An optical encoder on the back of a servo motor needs a base that holds its light source, mask and circuit board round a spinning glass disc, and that can be turned by ±4° to set the phase; 1,000 a year. From the motor's rear face, on the axis: a 12 mm pilot stands 1.5 high, two M2.5 screws enter at 14 mm radius at 25° and 205°, the disc (24 mm across, lines at 10 mm radius) has its underside at 11.2 mm, and the board's underside lies at 13.8 mm, with screw holes for 2.2 mm tapping screws at 14.9 mm radius at 0° and 180° and 1.3 mm locating holes at 13.7 mm radius at -18° and 162°. The mask, 4 x 4 x 0.5 mm, lies 0.2 mm under the disc at 270°, above an emitter 4.7 mm across with a 5.4 mm rim; the disc's 11 mm hub has a set screw that is tightened from the side.

Mask, emitter and board must keep their places to each other, so one moulding in glass-filled PBT holds all three.

- The 2 mm floor has a 12.06 mm bore that turns on the pilot. Slots with 8° of arc for the M2.5 screws give the ±4°.
- A tower 10.8 mm high stands under the disc's lines. A pocket 0.3 deep puts the mask's top at 11.0 mm, 0.2 below the disc. The emitter enters from beneath, up to a step at 4.5 mm, and shines through a 3.2 mm window.
- Two posts 13.8 mm high carry the board. They are hollowed from below to avoid thick sections. Two 1.2 mm pins place the board, so its screws needn't.
- A thin shroud, 26 mm inside, guards the disc. It is left out in two places, which frees the base's screws, the hub's screw and the emitter's wires.
- The tall walls lean by 0.5 to 1.3° so that the part leaves its mould. The bore, slots, ears, pins, window and mask's pocket are at most 2 mm high, and stay straight.

The part in CadQuery (millimetres):

```python
"""Encoder base. A floor with two slotted ears, a shroud round the disc, posts and pins for the board, and a tower for the emitter with a pocket for its mask."""

import math
import cadquery as cq

SLIP = 0.03
CLEARANCE = {2.5: 2.9, 3: 3.4, 4: 4.5}
DRAFT = 1
FLANGE_T, FRAME_L, SHIELD_T = 5, 57.5, 4
FRAME_END = FLANGE_T + FRAME_L
SHIELD_END = FRAME_END + SHIELD_T
BASE_PILOT_D = 12
BASE_D, BASE_T, SHROUD_BORE = 29.2, 2, 26
SHROUD_GAPS = ((10, 115), (190, 305))  # from and to, degrees: for the base's screws, the hub's screw and the emitter's wires
BASE_SCREW_D = 2.5
BASE_SCREW_R = 14
BASE_SCREW_ANGLE = 25
BASE_SLOT_ARC, BASE_EAR_W = 8, 5.2
POST_R, POST_D, POST_HOLE, POST_HOLE_DEPTH, POST_CORE_D, POST_CORE_H = 14.9, 4.6, 1.8, 7, 2.2, 5.4
PIN_R = 13.7
PIN_ANGLE = -18
PIN_D = 1.2
PIN_H = 1.5
TRACK_R, TOWER_W, TOWER_R, TOWER_H = 10, 7.4, 1.5, 10.8
EMITTER_D = 4.7
EMITTER_RIM = 5.4
EMITTER_SEAT, WINDOW_D, WINDOW_L, WIRE_SLOT_W, WIRE_SLOT_H = 4.5, 3.2, 0.9, 3.8, 3.5
MASK_T = 0.5
MASK_POCKET = 4.05
MASK_SUNK = 0.3
DISC_GAP = 0.2
MASK_SEAT = TOWER_H - MASK_SUNK
DISC_T = 1
DISC_S = SHIELD_END + MASK_SEAT + MASK_T + DISC_GAP
RECEIVER_T = 0.9
RECEIVER_GAP = 0.7
BOARD_S = DISC_S + DISC_T + RECEIVER_GAP + RECEIVER_T
COVER_DRAFT = 0.5


def polar(r, degrees):
    return r * math.cos(math.radians(degrees)), r * math.sin(math.radians(degrees))


def slope(degrees):
    return math.tan(math.radians(degrees))


POSTS = ((-POST_R, 0), (POST_R, 0))
PINS = [polar(PIN_R, PIN_ANGLE + a) for a in (0, 180)]

BASE_H = BOARD_S - SHIELD_END


def post_cones(bottom_d, top_d, height, z=0):
    """A cone at each post, standing at height z."""
    cone = cq.Solid.makeCone(bottom_d / 2, top_d / 2, height)
    return cq.Workplane("XY", origin=(0, 0, z)).pushPoints(POSTS).eachpoint(lambda loc: cone.moved(loc))


def emitter_room():
    """The emitter's seat and window in the tower, and the way out for its wires."""
    roof = MASK_SEAT - WINDOW_L
    side = [
        (EMITTER_RIM + 0.3, 0),
        (EMITTER_RIM + 0.2, EMITTER_SEAT),
        (EMITTER_D + 0.2, EMITTER_SEAT),
        (EMITTER_D + 0.1, roof),
        (WINDOW_D, roof),
        (WINDOW_D, MASK_SEAT),
    ]
    seat = (
        cq.Workplane("XZ", origin=(0, -TRACK_R, 0))
        .polyline([(0, 0), *[(d / 2, z) for d, z in side], (0, MASK_SEAT)])
        .close()
        .revolve(360, (0, 0), (0, 1))
    )
    slot_l = BASE_D / 2 - TRACK_R + 1
    wire_slot = (
        cq.Workplane("XY")
        .center(0, -TRACK_R - slot_l / 2)
        .rect(WIRE_SLOT_W, slot_l)
        .extrude(WIRE_SLOT_H, taper=DRAFT)
    )
    return seat.union(wire_slot)


def arc_slots(r, angle, arc, width):
    """Two curved slots that lie opposite each other."""
    tip_r = math.hypot(r, width / 2)
    tip_angle = math.degrees(math.atan2(width / 2, r))
    slots = cq.Workplane("XY")
    for at in (angle, angle + 180):
        start, end = at - arc / 2, at + arc / 2
        slots = (
            slots.moveTo(*polar(r + width / 2, start))
            .threePointArc(polar(r + width / 2, at), polar(r + width / 2, end))
            .threePointArc(polar(tip_r, end + tip_angle), polar(r - width / 2, end))
            .threePointArc(polar(r - width / 2, at), polar(r - width / 2, start))
            .threePointArc(polar(tip_r, start - tip_angle), polar(r + width / 2, start))
            .close()
        )
    return slots


lean = BASE_H * slope(COVER_DRAFT)

# shroud
base = (
    cq.Workplane("XZ")
    .polyline([
        (BASE_D / 2, 0),
        (BASE_D / 2 - lean, BASE_H),
        (SHROUD_BORE / 2, BASE_H),
        (SHROUD_BORE / 2 - lean, 0),
    ])
    .close()
    .revolve(360, (0, 0), (0, 1))
)
for start, end in SHROUD_GAPS:
    gap = (
        cq.Workplane("XY", origin=(0, 0, BASE_H))
        .polyline([(0, 0), *[polar(BASE_D, a) for a in (start, (start + end) / 2, end)]])
        .close()
        .extrude(BASE_T - BASE_H, taper=DRAFT)
    )
    base = base.cut(gap)

# floor and ears
base = base.union(cq.Workplane("XY").circle((SHROUD_BORE + BASE_D) / 4).extrude(BASE_T))
base = base.union(arc_slots(BASE_SCREW_R, BASE_SCREW_ANGLE, BASE_SLOT_ARC, BASE_EAR_W).extrude(BASE_T))

# posts and pins for the board
base = (
    base.union(post_cones(POST_D + 2 * lean, POST_D, BASE_H))
    .cut(post_cones(
        POST_HOLE - 2 * POST_HOLE_DEPTH * slope(COVER_DRAFT), POST_HOLE, POST_HOLE_DEPTH, BASE_H - POST_HOLE_DEPTH
    ))
    .cut(post_cones(POST_CORE_D + 2 * lean, POST_CORE_D, POST_CORE_H))
)
pins = (
    cq.Workplane("XY", origin=(0, 0, BASE_H))
    .pushPoints(PINS)
    .circle(PIN_D / 2)
    .extrude(PIN_H)
    .faces(">Z")
    .edges()
    .chamfer(0.2)
)
base = base.union(pins)

# tower for the emitter
tower = (
    cq.Workplane("XY", origin=(0, -TRACK_R, 0))
    .placeSketch(cq.Sketch().rect(TOWER_W + 2 * lean, TOWER_W + 2 * lean).vertices().fillet(TOWER_R))
    .extrude(TOWER_H, taper=COVER_DRAFT)
)
mask_pocket = (
    cq.Workplane("XY", origin=(0, -TRACK_R, MASK_SEAT))
    .rect(MASK_POCKET, MASK_POCKET)
    .extrude(MASK_SUNK)
)
base = base.union(tower).cut(mask_pocket).cut(emitter_room())

# pilot bore and screw slots
base = base.cut(cq.Workplane("XY").circle(BASE_PILOT_D / 2 + SLIP).extrude(BASE_T))
base = base.cut(
    arc_slots(BASE_SCREW_R, BASE_SCREW_ANGLE, BASE_SLOT_ARC, CLEARANCE[BASE_SCREW_D]).extrude(BASE_T)
)

result = base
```
